On each side of a spraying drone's tank well runs a cable duct, open at the top. This piece closes the left one and carries that side of the tank. 10,000 a year; spray and washing water run over it.

Datum: aircraft centre, x to the left, y forward, heights from the duct's rim.
- Duct walls: x 137 to 140 and 166 to 169. At the upper rim behind, the outer one starts at x 167, and the inner one turns toward the middle round a 7 mm radius, with its duct side at y −97.5. Bosses for 2.9 mm screws: (174, ±30).
- In front the rim steps up from y 91.5; a bulkhead closes the duct at y 94. Behind, the rim steps up 24 mm between y −91.5 and −93.5; a foam seal on that upper rim, y −94.5 to −98, needs support across the duct.
- Tank: 134 to its flank below the shoulder, about 83 to its front and rear faces above it. The shoulder rests 2.5 mm above the rim; it is flat across from x 138 to 160 but rises by 1° from the middle toward front and rear, with radii of 4 mm into the flank, 22 mm up its outer side and 16 mm up the front and rear faces. Lowered by hand, it must end within 2 mm of centre.
- Load: 83 N from the full tank, double in a hard landing.

A tray with upturned ends does all three jobs: lid, shelf and guide. It is moulded in PA6-GF30, 2.5 mm thick, and 2.2 mm at the upturned ends. The plate rests on both duct walls and spans only 26 mm between them, so 167 N is a light load.

The front end turns up along the stepped rim, and sealant fills the 2.3 mm between it and the bulkhead. A tray exactly as long as the recess between the two steps, 183 mm at the foot, would leave nothing for moulding tolerances, so the outer faces of both ends stand 0.3 mm inside the steps; sealant fills that too. The rear end climbs the 24 mm step and finishes in a flat ledge to y −98, flush with the upper rim, to carry the foam seal. A plain oblong ledge, from x 141 to 166, would leave a gap under the seal at each end: 1.2 mm to the outer duct wall, and 2.5 mm to the inner one, widening to about 8 mm where that wall rounds its corner. Sealant alone would drop through into the open duct. So the ledge reaches to 0.5 mm from both walls, and follows the inner one round its corner to x 137, beyond which that wall itself carries the seal; sealant, struck off level with the rim before the seal is laid, fills the rest.

For centring, the inner edge stands at x 135, 1 mm from the tank's flank, with a sloped lead-in above a 1 mm land. Two upright fins, 3 mm thick, guide the tank's front and rear faces with about 1.7 mm of play at its rounded lower edges, or 1.95 mm with the 0.25 mm that the tray can shift on its screws, inside the 2 mm allowed, and lean away at the top. Two ears take the screws; sealant under the cover keeps the duct dry.

The model, in OpenSCAD:

```openscad
/* Left duct cover. Here x points to the right, so the part lies at negative x; heights count from the ground, with the duct's rim at 548. */

$fn = 96;
eps = 0.01;

DRAFT = 1;
DEEP_DRAFT = 0.6;
CLEAR = 3.4;  // M3 clearance hole, ISO 273
DUCT_Z = 548;
REAR_RIM = 572;
DUCT_Y = 91.5;
STEP_Y = 93.5;
STEP_R = 8;
EAR_D = 11;
DUCT_EAR_X = 174;
DUCT_EAR_Y = 30;
DUCT_X = 153;
DUCT_COVER_T = 2.5;
DUCT_COVER_X = 169;
FIN_T = 3;
TANK_GUIDE_X = 135;
TANK_GUIDE_Y = 84;
TANK_GUIDE_LAND = 1;
DUCT_LEDGE = [137, 166.65, -98];
END_PLAY = 0.3;  // between each end and the frame's step
LEDGE_INNER_X = 139.85;
LEDGE_CORNER = [[138.95, -95, 7.3], [137, -96.65]];  // the ledge follows the duct's inner wall round its corner
TANK_SEAT = DUCT_Z + DUCT_COVER_T;

function unit(v) = v / norm(v);
function spot(corner) = [corner[0], corner[1]];

function arc(centre, from, to) =
    let (start = atan2(from[1], from[0]),
         turn = atan2(cross(from, to), from * to),
         steps = ceil($fn * abs(turn) / 360))
    [for (i = [0 : steps])
        centre + norm(from) * [cos(start + turn * i / steps), sin(start + turn * i / steps)]];

function round_corner(before, at, after, r) =
    let (a = unit(before - at),
         b = unit(after - at),
         half = acos(a * b) / 2,
         centre = at + unit(a + b) * r / sin(half))
    arc(centre, at + a * r / tan(half) - centre, at + b * r / tan(half) - centre);

// A polygon with round corners; a third number is that corner's own radius.
module rounded(corners) {
    n = len(corners);
    polygon([for (i = [0 : n - 1])
        let (c = corners[i])
        each len(c) > 2
            ? round_corner(spot(corners[(i + n - 1) % n]), spot(c), spot(corners[(i + 1) % n]), c[2])
            : [c]]);
}

// A convex outline that narrows upwards from its size at the duct's rim.
module drafted(draft)
    hull()
        for (z = [DUCT_Z - 1, REAR_RIM + 1])
            translate([0, 0, z])
                linear_extrude(eps)
                    offset(delta = (DUCT_Z - z) * tan(draft)) children();

// A convex cutter that widens upwards, to leave drafted walls.
module flared(draft)
    hull()
        for (z = [DUCT_Z, REAR_RIM + 1])
            translate([0, 0, z])
                linear_extrude(eps)
                    offset(r = (z - DUCT_Z) * tan(draft)) children();

// Extrudes a y-z profile across the whole width of the cover.
module across()
    translate([TANK_GUIDE_X - 1, 0, 0])
        rotate([90, 0, 90])
            linear_extrude(DUCT_COVER_X - TANK_GUIDE_X + 2) children();

module oblong(x0, x1, y0, y1)
    translate([x0, y0]) square([x1 - x0, y1 - y0]);

DUCT_EARS = [for (y = [-DUCT_EAR_Y, DUCT_EAR_Y]) [DUCT_EAR_X, y]];
DUCT_COVER_LINE = [
    [DUCT_LEDGE[2], REAR_RIM - DUCT_COVER_T],
    [0.2 + END_PLAY - STEP_Y, REAR_RIM - DUCT_COVER_T],
    [END_PLAY - DUCT_Y, DUCT_Z, STEP_R],
    [DUCT_Y - END_PLAY, DUCT_Z, STEP_R],
    [DUCT_Y + 0.5 - END_PLAY, REAR_RIM]
];

inner = DUCT_Y - DUCT_COVER_T;

module plan_block() {
    left = DUCT_LEDGE[0];
    right = DUCT_LEDGE[1];
    end = DUCT_LEDGE[2];
    back = 0.2 + END_PLAY - STEP_Y;
    tip = LEDGE_CORNER[1];
    beyond = tip + 3 * (tip - spot(LEDGE_CORNER[0]));
    difference() {
        drafted(DEEP_DRAFT) oblong(TANK_GUIDE_X, DUCT_COVER_X, end, STEP_Y);
        // beside the ledge
        flared(DEEP_DRAFT) oblong(right, DUCT_COVER_X + 2, end - 2, back);
        flared(DEEP_DRAFT) oblong(TANK_GUIDE_X - 4, left, end - 2, tip[1]);
        flared(DEEP_DRAFT)
            rounded([[beyond[0], back], [LEDGE_INNER_X, back], each LEDGE_CORNER, beyond]);
    }
}

module shell() {
    r = STEP_R - DUCT_COVER_T;
    section = [
        each DUCT_COVER_LINE,
        [inner + 0.5, REAR_RIM],
        [inner, TANK_SEAT, r],
        [-inner, TANK_SEAT, r],
        [DUCT_COVER_T - STEP_Y, REAR_RIM],
        [DUCT_LEDGE[2], REAR_RIM]
    ];
    lead_in = [
        [TANK_GUIDE_X, DUCT_Z + TANK_GUIDE_LAND],
        [TANK_GUIDE_X + DUCT_COVER_T, TANK_SEAT],
        [TANK_GUIDE_X + DUCT_COVER_T, TANK_SEAT + 1],
        [TANK_GUIDE_X - 1, TANK_SEAT + 1],
        [TANK_GUIDE_X - 1, DUCT_Z + TANK_GUIDE_LAND]
    ];
    difference() {
        intersection() {
            across() rounded(section);
            plan_block();
        }
        rotate([90, 0, 0])
            linear_extrude(2 * (DUCT_Y - STEP_R), center = true) polygon(lead_in);
    }
}

module fins()
    for (way = [1, -1])
        intersection() {
            drafted(DRAFT) oblong(DUCT_X - FIN_T / 2, DUCT_X + FIN_T / 2, -STEP_Y, STEP_Y);
            across() polygon([
                [way * TANK_GUIDE_Y, TANK_SEAT - 1],
                [way * (inner + 1), TANK_SEAT + 3],
                [way * (inner + 2), REAR_RIM - 1],
                [way * (TANK_GUIDE_Y + 3), REAR_RIM - 1],
                [way * (TANK_GUIDE_Y + 0.3), REAR_RIM - 9]
            ]);
        }

// The right-hand cover, mirrored below into the left one. Bedded in sealant, it closes a cable duct up to the foam seal behind, carries the tank's shoulder and centres the tank.
module right_duct_cover()
    difference() {
        union() {
            shell();
            fins();
            for (ear = DUCT_EARS)
                translate([ear[0], ear[1], DUCT_Z])
                    cylinder(d = EAR_D + 1, h = DUCT_COVER_T);
        }
        for (ear = DUCT_EARS)
            translate([ear[0], ear[1], DUCT_Z - eps])
                cylinder(d = CLEAR, h = DUCT_COVER_T + 2 * eps);
    }

mirror([1, 0, 0]) right_duct_cover();
```
